- Closes the phone side of a fold-up phone holder on a remote, and gives the phone's lower edge something to stand on. Distances run from the holder's hinge axis; depths run from the open face of the holder's arm toward the phone.
- The arm is a shallow ABS tray 29.2 wide, with an opening 26.3 wide between its side walls. Its open face runs from 3 to 55.4 from the axis. A sprung slider and its two springs run inside and must not fall out.
- The phone is up to 10 thick and weighs 200 g. The springs press it down with up to 4.5 N more. Its edge rests on a rubber pad 24 x 7 x 0.8, about 11 from the axis.
- Folded away, this piece lies in the remote's face, which leaves 1.15 of depth. A well 26.8 wide, between 5.7 and 11.5 from the axis, is deeper, at 9.5.
- 200,000 a year.

The remote leaves hardly any depth except in its well, so the piece is a thin plate with one deep ledge, moulded in ABS.

The plate is 1.0 mm thick, 29 mm wide and 51.8 mm long, and keeps slider and springs in the tray. Two ribs, 1.2 mm high, fit closely inside the tray's walls and place the plate sideways while it is welded on by ultrasound; lengthwise the welding jig must hold it by its ledge. The ribs measure 26.1 mm across, for 0.1 mm of play each side; at 26.3 mm, as much as the opening, they could jam. A weld needs no screw heads, for which there is no room. But if the plate lay flat on the tray's rims, nothing would start the melt, and the weld couldn't be relied on. So a pointed ridge 0.25 mm high and 0.5 mm wide runs along each side, 13.8 mm from the plate's middle line. Melted and spread over the whole 1.3 mm of rim, it adds 0.05 mm, and more where it spreads less. With a plate 1.1 mm thick, 0.05 mm would be all that the remote leaves; at 1.0 mm, 0.1 mm is left beyond the spread melt.

The ledge is 26 mm wide, 1.6 mm thick at its root, and reaches to a depth of 9.1 mm, or 9.15 mm with the spread melt, so it drops into the well with 0.35 mm to spare. It bears on 8 mm of a 10 mm phone. Weight and springs together make 6.5 N, about 5 mm from the root: 32 N mm on 11 mm³, or 3 MPa. The pad sticks to its inner face.

The model, in CadQuery:

```python
"""Holder cover. Closes the holder's arm over its slider, and carries the ledge on which the phone stands.

The hinge axis lies at y = 63.4, z = 0, and distances from it run toward -y.
The arm's open face is z = 7.1, and depths run from it toward -z, where the phone is.
"""

import cadquery as cq

HOLDER_HALF = 14.7
HOLDER_AXIS = 63.4
HOLDER_END = 8.0
KNUCKLE_R = 2.7
JAW_DRAFT = 0.8
LEDGE = (26.0, 53.3, 1.6, -2.0)

HOLDER_SEAM = 7.1
HOLDER_COVER_T = 1.0
WELD_RIDGE = (13.8, 0.5, 0.25)  # x of its tip, width, height; it melts into the tray's rim

wide, y, thick, edge = LEDGE
inside = HOLDER_SEAM - HOLDER_COVER_T
rib_length = HOLDER_AXIS - 5 - (HOLDER_END + 1)

cover = cq.Workplane("XY", origin=(0, HOLDER_END, inside)).box(
    2 * (HOLDER_HALF - 0.2),
    HOLDER_AXIS - KNUCKLE_R - 0.9 - HOLDER_END,
    HOLDER_COVER_T,
    centered=(True, False, False),
)

rib = (
    cq.Workplane("XZ", origin=(0, HOLDER_END + 1, HOLDER_SEAM))
    .moveTo(HOLDER_HALF - 2.7, 0)
    .rect(1.05, 1.2, centered=False)
    .extrude(-rib_length)
)

# beside each rib, the pointed ridge that starts the weld
tip, base, high = WELD_RIDGE
ridge = (
    cq.Workplane("XZ", origin=(0, HOLDER_END + 1, HOLDER_SEAM))
    .polyline([(tip - base / 2, 0), (tip, high), (tip + base / 2, 0)])
    .close()
    .extrude(-rib_length)
)

ledge = (
    cq.Workplane("XY", origin=(0, y + thick / 2, inside))
    .rect(wide, thick)
    .extrude(edge - inside, taper=JAW_DRAFT)
)

result = (
    cover.union(rib)
    .union(rib.mirror("YZ"))
    .union(ridge)
    .union(ridge.mirror("YZ"))
    .union(ledge)
)
```
